A server fan module is held in its bay on one side, and released there by a thumb. Design the piece that does both. Datum: the module's side face, level with the fan's axis.

- It joins two shells, together 51 mm deep. Each end face has a seat 1.6 mm deep, from 19.7 mm below to 16.2 mm above. A pocket in it, 6.8 mm wide and 0.9 mm deeper, starts 2.4 mm in and is centred 1.75 mm below. Between the seats the side is open, but for a rail behind each seat, 1.8 mm in.
- The cage wall is 0.5 mm outside the side. Its notch is 12 mm wide at mid-depth, upper edge 27.7 mm up.
- Above the seats the side is open 18.4 mm wide at mid-depth. So is the module's top wall, 33.3 mm up, to 14.6 mm in.
- The fan's duct, 59.8 mm in diameter, is centred 32.3 mm in.
- The next module is at 70 mm pitch; the lid is 46.9 mm up.
- Release by at most 15 N; lifting may take 28 N.
- No tool, V-0, 200,000 a year.

One moulding in PC-ABS V0 can be clasp, spring and catch, which saves a pivot and a steel spring. Rims at both ends hook over the shells. Slits under them let the hooks spring, and the mould forms the hooks through them.

Two 1.6 mm slots free an arm 18 mm wide and 2.6 mm thick. Clamped firmly at its root it would need about 20 N to release. The 1.8 mm plate below bends too, and I estimate 10 N, to be tested.

The catch stands out 2 mm, so it reaches 1.5 mm into the notch. A 30° ramp bends the arm on the way in, and the flat top holds.

Above the knee the pad stands 9 mm in, leaving a finger room beside the next module, and a 1.4 mm lip takes the pull. After about 3 mm the pad meets the edge of the top wall, which protects the arm.

The model, in CadQuery:

```python
"""Latch."""

from math import radians, tan
import cadquery as cq

FAN_H = 38
EDGE_R = 0.5
WALL = 1.8
POST_H, DAMPER_GAP = 5.5, 1
FAN_Z = POST_H + DAMPER_GAP
DEPTH = FAN_H + 2 * FAN_Z
SPLIT = DEPTH / 2
POST_IN = 19.7
LATCH_END = 16.2
FIT, RIM_W, RIM_T = 0.2, 3.6, 1.5
NOTCH_W, LAND = 1.1, 9
HOOK_W, HOOK_L, HOOK_H, HOOK_WINDOW, HOOK_SPAN = 6, 1, 0.8, 1.2, 27
ARM_W, ARM_T, ARM_ROOT, ARM_SLOT, KNEE, KNEE_ANGLE = 18, 2.6, 7, 1.6, 28, 60
PAD_IN, PAD_TOP, PAD_LIP = 9, 40, 1.4  # a finger has room beside the next module's pad, and a lip to pull on
PAD_Y = KNEE + PAD_IN / tan(radians(KNEE_ANGLE))
CATCH_W = 10
CATCH_H = 2
CATCH_Y = 27.3
CATCH_RAMP = 30


def block(x0, x1, y0, y1, z0, z1):
    """A box that grows from z0 to z1."""
    return (
        cq.Workplane("XY", origin=((x0 + x1) / 2, (y0 + y1) / 2, z0))
        .rect(abs(x1 - x0), abs(y1 - y0))
        .extrude(z1 - z0)
    )


def hook_y(end):
    return (end - POST_IN) / 2


def hook_windows(end):
    """A slit under each rim: it lets the rim spring over the rail, and the mould forms the hook through it"""
    y, under = hook_y(end), SPLIT - RIM_T
    return [block(-1, RIM_W - HOOK_L, y - HOOK_SPAN / 2, y + HOOK_SPAN / 2, side * under, side * (under - HOOK_WINDOW)) for side in (-1, 1)]


def side_plate(end):
    """A C that clasps both shells, with a ribbed finger pad at the top."""
    y0, y1, under = -POST_IN + FIT, end - FIT, SPLIT - RIM_T
    hook = (
        cq.Workplane("XZ", origin=(RIM_W - HOOK_L, hook_y(end), under))
        .polyline([(0, 0), (0, -HOOK_H), (0.1, -HOOK_H), (HOOK_L, 0)])
        .close()
        .extrude(HOOK_W / 2, both=True)
    )
    plate = (
        block(0, WALL, y0, y1, 0, SPLIT)
        .union(block(0, RIM_W, y0, y1, under, SPLIT))
        .edges("|Y").edges(">Z").edges("<X")
        .fillet(EDGE_R)
        .cut(block(0, NOTCH_W, y0 + LAND, y1 - LAND, under, SPLIT))
        .union(hook)
        .mirror("XY", union=True)
    )
    for window in hook_windows(end):
        plate = plate.cut(window)

    mitre = ARM_T * tan(radians(KNEE_ANGLE / 2))
    arm = (
        cq.Workplane("XY")
        .polyline([(0, 0), (WALL, 0), (ARM_T, ARM_ROOT), (ARM_T, KNEE - mitre), (PAD_IN + ARM_T, PAD_Y - mitre),
                   (PAD_IN + ARM_T, PAD_TOP), (PAD_IN, PAD_TOP), (PAD_IN, PAD_Y), (0, KNEE)])
        .close()
        .extrude(ARM_W / 2, both=True)
        .edges("|Z")
        .filter(lambda e: KNEE - ARM_T < e.Center().y < PAD_TOP - 1)
        .fillet(1)
        .edges(">X and >Y")
        .fillet(0.4)
    )
    lip = (
        cq.Workplane("XY", origin=(PAD_IN, PAD_TOP - PAD_LIP / 2, 0))
        .box(2 * PAD_LIP, PAD_LIP, ARM_W)
        .edges("|Z")
        .fillet(0.4)
    )
    ribs = (
        cq.Workplane("XY")
        .pushPoints([(PAD_IN, PAD_TOP - PAD_LIP - 2 * k) for k in (1, 2)])
        .circle(0.5)
        .extrude(ARM_W / 2, both=True)
    )
    return plate.union(arm.union(lip).union(ribs))


# slots that free the arm
slots = (
    cq.Workplane("YZ")
    .pushPoints([((ARM_ROOT + KNEE) / 2, side * (ARM_W + ARM_SLOT) / 2) for side in (-1, 1)])
    .slot2D(KNEE - ARM_ROOT, ARM_SLOT)
    .extrude(WALL)
)

# catch for the notch of the server's cage
land = CATCH_Y - 0.8
catch = (
    cq.Workplane("XY")
    .polyline([(0, land - CATCH_H / tan(radians(CATCH_RAMP))), (0, CATCH_Y), (-CATCH_H, CATCH_Y), (-CATCH_H, land)])
    .close()
    .extrude(CATCH_W / 2, both=True)
)

latch = side_plate(LATCH_END).cut(slots).union(catch)

result = latch
```
